A lid hinge needs two cross bars, and I want one part number for both. The first is the pivot: it turns in two lined bushes of 12 mm bore. The second is a fixed stop that the lid's lugs land on. Measured from the hinge's middle, the lugs span 30 to 38 mm on each side and the plates that carry the bars span 40 to 48 mm, with holes for a 12 mm bar. Either bar sees about 6 kN across it when the lid lands open, shared by the two sides. It must not wander by more than about 1 mm to either side, and it must come out for service without damage. It can't be painted where it runs, and the workshop is damp. With two per product, that makes 600 a year.

Bare and damp means stainless, so I take 12 mm bar in 304, which fits the bushes without machining the running surface. Each side carries 3 kN with 10 mm between the centres of lug and plate: 30 N m on a 12 mm round is 177 MPa. That is below the yield of about 205 MPa, but with little in hand, so it is to be tested. The bar is sawn to 108 mm and turned only at its ends. Two grooves, 9 mm in diameter and 1.3 mm wide, take standard E-clips that pull off for service. They start 48.5 mm from the middle, so with 1.1 mm clips the bar can move about 0.7 mm either way. They also lie outside the plates, where the bar isn't bent, so their smaller section costs no strength. Chamfers of 1.5 mm lead the bar through bushes and plates.

CAD program (OpenSCAD, mm):

```openscad
// Hinge pin.

$fn = 96;

PLATE = 8;
PIN_D = 12;
PIN_L = 108;
PIN_CHAMFER = 1.5;
SIDE_PLAY = 0.5;
LUG_X = 30;
RIB_T = 10;
CHEEK_X = LUG_X + RIB_T;
CLIP_GROOVE = 9;
CLIP_D = 18.5;
CLIP_SLOT = 1.3;
CLIP_X = CHEEK_X + PLATE + SIDE_PLAY;
eps = 0.01;

module disc(d, thickness, bore = 0) {
    difference() {
        cylinder(d = d, h = thickness);
        if (bore > 0)
            translate([0, 0, -eps])
                cylinder(d = bore, h = thickness + 2 * eps);
    }
}

module pin() {
    difference() {
        hull() {
            cylinder(d = PIN_D, h = PIN_L - 2 * PIN_CHAMFER, center = true);
            cylinder(d = PIN_D - 2 * PIN_CHAMFER, h = PIN_L, center = true);
        }
        for (z = [CLIP_X, -CLIP_X - CLIP_SLOT])
            translate([0, 0, z])
                disc(CLIP_D, CLIP_SLOT, CLIP_GROOVE);
    }
}

pin();
```
